- Encloses the inner ends of a robot's two front motors, holds a tilt sensor and guides leads. 20 a year.
- Datum: middle of rear axle; x forward, y left, z up, in mm.
- Deck underside at z 10.5. Two bosses, 5.5 across, hang from it at (90, 0) and (110, 0) and end at z 5.5; they take 2 x 16 thread-forming screws from below, in pilot holes 8 deep that run on into the deck.
- Motors: on x 100, z 0; cans 12 wide and 10 high, ending at y ±7.5, with solder tags beyond. Two steady screws press on them from above.
- Sensor: 18 x 9 x 1, upright, with four leads going rearward.
- Motor leads leave rearward. Up to six 0.8 mm switch leads pass underneath and must come out without a tool.
- Room: x 78 to 119.5, y ±20.5, down to z −13.
- Falls and knocks; dry indoor air.

This is an open-topped box, so it can rise over motors already in place. Printed PA12 takes knocks, and makes the box, its seats and the hook in one piece.

- It measures 29.5 x 32 mm with 2 mm walls. Openings 12.6 mm wide let the cans in from both sides, and the floor stays 0.3 mm below them. It limits their movement without straining the motors.
- Two 7.5 mm columns fit round the deck's bosses and locate the box. Screw heads are sunk from below, so 6.5 mm of each screw enters its pilot hole. The hole's lead-in takes 0.4 mm of that and the screw's point 1.6 mm, so 4.5 mm of thread takes hold, all in the boss.
- The front wall is 3 mm thick. A seat 1 mm deep, open at the top, takes the sensor and leaves 2 mm behind it.
- Notches in the front and rear walls pass the sensor and motor leads.
- Underneath, a hook 7.5 mm wide inside holds six leads side by side. They slip in through a 1 mm mouth over a lip, and out again by hand.

CAD program (CadQuery, mm):

```python
"""Motor cradle. In the robot's frame. It hangs on two bosses, encloses the front motors' inner ends with play, and carries the tilt sensor."""

import cadquery as cq

WHEELBASE = 100
DECK_Z = 10.5
POST_D = 5.5
BOSS_H = 5  # under the deck, for the carrier board and the cradle
MOTOR_W, MOTOR_H = 12, 10
SEAT_PLAY = 0.3
CRADLE_REAR, CRADLE_FRONT, CRADLE_W, CRADLE_WALL = 86, 115.5, 32, 2
CRADLE_SCREWS = [(90, 0), (110, 0)]
CRADLE_BOSS_D, CRADLE_GRIP = 7.5, 9.5
HOOK_Y, HOOK_L, HOOK_W, HOOK_GAP, HOOK_T, HOOK_MOUTH = -7, 6, 7.5, 1.8, 1.5, 1  # the switches' leads are laid in from the right, over a lip
NOTCH_Y, NOTCH_W, NOTCH_DEPTH = 7, 5.5, 6.5  # for the leads
SENSOR_W, SENSOR_H, SENSOR_T, SENSOR_Z = 18, 9, 1, 5
M2_CLEAR = 2.4
HEAD_ROOM = 4.6
CRADLE_TOP, CRADLE_FLOOR = DECK_Z - SEAT_PLAY, -MOTOR_H / 2 - SEAT_PLAY
CRADLE_BOTTOM = CRADLE_FLOOR - CRADLE_WALL
CARRIER_Z = DECK_Z - BOSS_H


length, middle = CRADLE_FRONT - CRADLE_REAR, (CRADLE_FRONT + CRADLE_REAR) / 2
cradle = (
    cq.Workplane("XY", origin=(middle, 0, CRADLE_BOTTOM))
    .rect(length, CRADLE_W)
    .extrude(CRADLE_TOP - CRADLE_BOTTOM)
    .edges("|Z")
    .fillet(CRADLE_WALL)
    .faces("<Z")
    .edges()
    .fillet(CRADLE_WALL / 2)
)

depth = CRADLE_TOP - CRADLE_FLOOR
bosses = (
    cq.Workplane("XY", origin=(0, 0, CRADLE_FLOOR))
    .pushPoints(CRADLE_SCREWS)
    .circle(CRADLE_BOSS_D / 2)
    .extrude(depth)
)
motors = (
    cq.Workplane("XY", origin=(WHEELBASE, 0, CRADLE_FLOOR))
    .rect(MOTOR_W + 2 * SEAT_PLAY, 2 * CRADLE_W)
    .extrude(depth)
)
pocket = (
    cq.Workplane("XY", origin=(middle - SENSOR_T / 2, 0, CRADLE_FLOOR))
    .rect(length - 2 * CRADLE_WALL - SENSOR_T, CRADLE_W - 2 * CRADLE_WALL)
    .extrude(depth)
    .edges("|Z")
    .fillet(CRADLE_WALL / 2)
    .cut(bosses)
    .union(motors)
)

seats = (  # seats for the deck's bosses
    cq.Workplane("XY", origin=(0, 0, CARRIER_Z))
    .pushPoints(CRADLE_SCREWS)
    .circle(POST_D / 2 + SEAT_PLAY)
    .extrude(BOSS_H)
)

hook = (  # open hook
    cq.Workplane("YZ", origin=(WHEELBASE, HOOK_Y, CRADLE_BOTTOM))
    .polyline(
        [
            (HOOK_W / 2, 0),
            (HOOK_W / 2 + HOOK_T, 0),
            (HOOK_W / 2 + HOOK_T, -HOOK_GAP - HOOK_T),
            (-HOOK_W / 2 - HOOK_T, -HOOK_GAP - HOOK_T),
            (-HOOK_W / 2 - HOOK_T, -HOOK_MOUTH),
            (-HOOK_W / 2, -HOOK_MOUTH),
            (-HOOK_W / 2, -HOOK_GAP),
            (HOOK_W / 2, -HOOK_GAP),
        ]
    )
    .close()
    .extrude(HOOK_L / 2, both=True)
)

rear_notches = (
    cq.Workplane("XY", origin=(CRADLE_REAR, 0, DECK_Z))
    .pushPoints([(0, -NOTCH_Y), (0, NOTCH_Y)])
    .rect(3 * CRADLE_WALL, NOTCH_W)
    .extrude(-NOTCH_DEPTH)
)
front_notch = (
    cq.Workplane("XY", origin=(CRADLE_FRONT, NOTCH_Y, DECK_Z))
    .rect(4 * CRADLE_WALL, NOTCH_W)
    .extrude(-NOTCH_DEPTH / 2)
)
sensor_seat = (  # the sensor's seat, open to the top
    cq.Workplane("XY", origin=(CRADLE_FRONT, 0, SENSOR_Z - SENSOR_H / 2))
    .rect(2 * SENSOR_T, SENSOR_W + 2 * SEAT_PLAY)
    .extrude(DECK_Z)
)

underside = cq.Workplane("XY", origin=(0, 0, CRADLE_BOTTOM)).workplane(invert=True)
result = (
    cradle.cut(pocket)
    .cut(seats)
    .union(hook)
    .cut(rear_notches)
    .cut(front_notch)
    .cut(sensor_seat)
    .copyWorkplane(underside)
    .pushPoints(CRADLE_SCREWS)
    .cboreHole(M2_CLEAR, HEAD_ROOM, CARRIER_Z - CRADLE_GRIP - CRADLE_BOTTOM)
)
```
